A six-rotor drone needs a rain-shedding skin above and below its decks. The two skins meet on the plane through the arm tubes' axes, which is the datum.

- Six tubes, 22.2 mm in diameter, leave at 30, 90, 150, 210, 270 and 330 degrees. They must be able to slide out endways.
- Motor mounts begin at radius 379 mm.
- Between radii 230 and 240 mm a sealing insert round each tube needs 26 mm of clear height, both skins together.
- A deck 254 mm across is bonded to the inside of the lower skin, 31 mm from the datum.
- Another deck, 239 mm across, must pass in and out through the upper skin.
- Cables run round the inside out to radius 140 mm.
- A cover 268 mm across closes the top of the upper skin. It is screwed to spacers on the 239 mm deck and only presses on six arcs of foam, glued to that skin between radii 121 and 128 mm.
- Six strips, 12 mm high and 3 mm thick, are glued inside between the tubes. They lap the joint and line the two skins up.
- The arms carry the thrust; the skin carries only air loads and handling.
- 24 skins a year, upper and lower together.

Twenty-four skins a year pay for one simple tool, so I make upper and lower the same shape and vacuum form both from ABS over one male tool. Every section is widest at the joint plane, so the part lifts off.

The wall is 1 mm, thinning along the sleeves to 0.7 mm at the sides of their mouths. The round body has a radius of 162 mm and is 32 mm deep, which puts the inner flat at the 31 mm the deck needs. A routed opening of radius 121 mm passes the 239 mm deck with 1.5 mm all round and leaves a flat ring out to radius 128 mm for bonding the other one and, on the upper skin, for the cover's foam.

Six sleeves taper from the body to radius 317 mm. There they clear the tube by about 0.5 mm above and below; further in they have the height for the insert. Three curved braces at radius 274 mm tie the sleeves in pairs, so that a knock on one thin end is shared. Fillets of 6 mm at the sleeve roots and 3 mm at the braces help the sheet draw evenly.

The part in CadQuery (millimetres):

```python
"""Shell half."""

import math
import cadquery as cq

ARMS = (30, 90, 150, 210, 270, 330)
BAYS = (0, 60, 120, 180, 240, 300)  # between the arms
SHELL_WALL = 1
BODY_R, BODY_H, CROWN_R, OPENING_R = 162, 32, 128, 121
BODY_SHOULDER = (152, 20)  # radius and height halfway round the rim
SLEEVE_ROWS = ((140, 31, 17), (317, 12.6, 12.5))  # radius, half width, half height; the bead of peelable sealant in each mouth is left out
SLEEVE_BLEND, BRACE_BLEND, SLEEVE_RUN_ON = 6, 3, 3
BRACE_R, BRACE_HALF_W, BRACE_HALF_H = 274, 9.5, 7
BRACES = BAYS[::2]


def oval(plane, half_w, half_h):
    edge = cq.Edge.makeEllipse(half_w, half_h, plane.origin, plane.zDir, plane.xDir, 270, 630)
    return cq.Wire.assembleEdges([edge])


def body_section(wall):
    """Half of the round body in x and z, smaller by wall."""
    r, z = BODY_SHOULDER[0] - wall * math.sqrt(0.5), BODY_SHOULDER[1] - wall * math.sqrt(0.5)
    rim = [(CROWN_R, wall - BODY_H), (r, -z), (BODY_R - wall, 0), (r, z), (CROWN_R, BODY_H - wall)]
    return (
        cq.Workplane("XZ")
        .spline(rim, tangents=[(1, 0), (-1, 0)])
        .lineTo(0, BODY_H - wall)
        .lineTo(0, wall - BODY_H)
        .close()
    )


def hull(wall=0.0, past=0.0):
    """Body, sleeves and braces as one blended solid, smaller by wall; the sleeves run on by past."""
    (root, *root_size), (tip, *tip_size) = SLEEVE_ROWS
    sleeve = cq.Solid.makeLoft([
        oval(cq.Plane.named("YZ", (x, 0, 0)), w - wall, h - wall)
        for x, (w, h) in ((root, root_size), (tip + past, tip_size))
    ])
    brace = (
        cq.Workplane("XZ")
        .add(oval(cq.Plane.named("XZ", (BRACE_R, 0, 0)), BRACE_HALF_W - wall, BRACE_HALF_H - wall))
        .toPending()
        .revolve(60, (0, 0, 0), (0, 1, 0))
        .val()
    )
    limbs = [(sleeve, a) for a in ARMS] + [(brace, a - 30) for a in BRACES]
    limbs = [limb.rotate(cq.Vector(0, 0, 0), cq.Vector(0, 0, 1), a) for limb, a in limbs]
    round_body = body_section(wall).revolve(360, (0, 0, 0), (0, 1, 0)).val()
    body = cq.Workplane(obj=round_body.fuse(*limbs).clean())
    for radius, blend in ((BODY_R, SLEEVE_BLEND), (BRACE_R, BRACE_BLEND)):
        seams = body.edges("%BSPLINE").filter(
            lambda e: e.IsClosed() and abs(math.hypot(e.Center().x, e.Center().y) - radius) < 14
        )
        body = seams.fillet(blend + wall)
    return body


def make_shell_half():
    """Two of these, bonded rim to rim, are the red body."""
    upper = cq.Workplane("XY").box(800, 800, 3 * BODY_H, centered=(True, True, False))
    return (
        hull()
        .intersect(upper)
        .cut(hull(SHELL_WALL, SLEEVE_RUN_ON))
        .cut(cq.Workplane("XY").cylinder(3 * BODY_H, OPENING_R))
    )


result = make_shell_half()
```
